This is the standing outer body of a tube motor for indoor roller blinds. It joins the head at one end to the gearbox at the other. Heights run from the head's shoulder.

- The gearbox's flange seats at 511 mm.
- Both neighbours enter with 23.1 mm spigots. A 23 mm wide train of parts slides through the whole length, followed by rubber ribs 23.7 mm across that must be squeezed.
- A ring of 25.4 mm bore slides over the outside at assembly, and later turns round the head end.
- Head: a key 3.8 mm wide and 8.8 mm long at the front, which reaches 12.3 mm from the axis; screw pilots at 5 mm height, top and bottom.
- Gearbox: two keys 1.6 mm wide and 3.8 mm long, 3 mm either side of the front line; pilots at 505 mm, 45 degrees above and below the back.
- Screws are 2 mm, with 3.4 mm countersunk heads.
- It passes 1.7 Nm from end to end.
- It must not rust in a dry room. 40,000 a year.

The spigots and the ring leave a narrow band between 23.1 and 25.4 mm. A 25 mm tube with a 0.8 mm wall fits it, with a 23.4 mm bore. I take cold-drawn mild steel, since its bore has no seam to catch the train. It is sawn to 511 mm, notched, drilled, deburred inside and painted outside.

Open notches take the torque, so the small screws only hold the ends together. The head's notch is 4 mm wide and 9 mm deep. At 12 mm radius, 1.7 Nm is 142 N; on about 6.9 × 0.6 mm of flank that presses with 34 MPa, which a plastic key can bear. Two notches, 1.8 mm wide and 4 mm deep, take the gearbox's keys.

The screw holes are 2.5 mm, countersunk to 3.7 mm, so that the heads lie below the surface and the ring passes over them. A 0.4 mm chamfer inside each end leads the spigots in, and at the gearbox's end also the rubber ribs, without cutting them. Four of these ribs then run over the screw holes at 505 mm, and the train has only 0.2 mm a side, so no burr may stay in the bore.

CAD program (OpenSCAD, mm):

```openscad
// Housing tube.

$fn = 96;
eps = 0.01;

FRONT = 180;
TUBE_D = 25;
TUBE_WALL = 0.8;
TUBE_LEAD_IN = 0.4;
TUBE_X = 28;
TUBE_END = 539;
TUBE_LEN = TUBE_END - TUBE_X;
TUBE_BORE = TUBE_D - 2 * TUBE_WALL;
NECK_KEY_W = 4;
NECK_KEY_LEN = 9;
BASE_KEY_W = 1.8;
BASE_KEY_LEN = 4;
BASE_KEY_Y = 3;
NECK_SCREW_X = 33;
NECK_SCREW_ANGLES = [90, 270];
BASE_SCREW_X = 533;
BASE_SCREW_ANGLES = [45, 315];
SCREW_HEAD_D = 3.4;
SCREW_CLEAR = 2.5;
SCREW_SUNK = 0.15;
SCREW_SINK_D = SCREW_HEAD_D + 2 * SCREW_SUNK;

// Looks outward at that angle, r from the axis; its x runs round the axis and its y along it.
module radial(angle, r, z)
    rotate([0, 0, angle])
        translate([r, 0, z])
            rotate([90, 0, 90])
                children();

// A slot along y, centred, with round ends
module slot(length, width)
    hull()
        for (side = [-1, 1])
            translate([0, side * (length - width) / 2])
                circle(d = width);

// Goes down from z = 0, with a 90 degree countersink
module screw_hole() {
    translate([0, 0, -3])
        cylinder(h = 3 + eps, d = SCREW_CLEAR);
    translate([0, 0, -SCREW_SINK_D / 2])
        cylinder(h = SCREW_SINK_D / 2 + eps, r1 = 0, r2 = SCREW_SINK_D / 2 + eps);
}

module tube_body()
    rotate_extrude()
        polygon([
            [TUBE_BORE / 2 + TUBE_LEAD_IN, 0],
            [TUBE_D / 2, 0],
            [TUBE_D / 2, TUBE_LEN],
            [TUBE_BORE / 2 + TUBE_LEAD_IN, TUBE_LEN],
            [TUBE_BORE / 2, TUBE_LEN - TUBE_LEAD_IN],
            [TUBE_BORE / 2, TUBE_LEAD_IN]
        ]);

difference() {
    tube_body();

    // Notches for the keys of the head and the gearbox base
    radial(FRONT, 0, 0)
        linear_extrude(TUBE_D) {
            slot(2 * NECK_KEY_LEN, NECK_KEY_W);
            for (y = [BASE_KEY_Y, -BASE_KEY_Y])
                translate([y, TUBE_LEN])
                    slot(2 * BASE_KEY_LEN, BASE_KEY_W);
        }

    for (angle = NECK_SCREW_ANGLES)
        radial(angle, TUBE_D / 2, NECK_SCREW_X - TUBE_X)
            screw_hole();
    for (angle = BASE_SCREW_ANGLES)
        radial(angle, TUBE_D / 2, BASE_SCREW_X - TUBE_X)
            screw_hole();
}
```
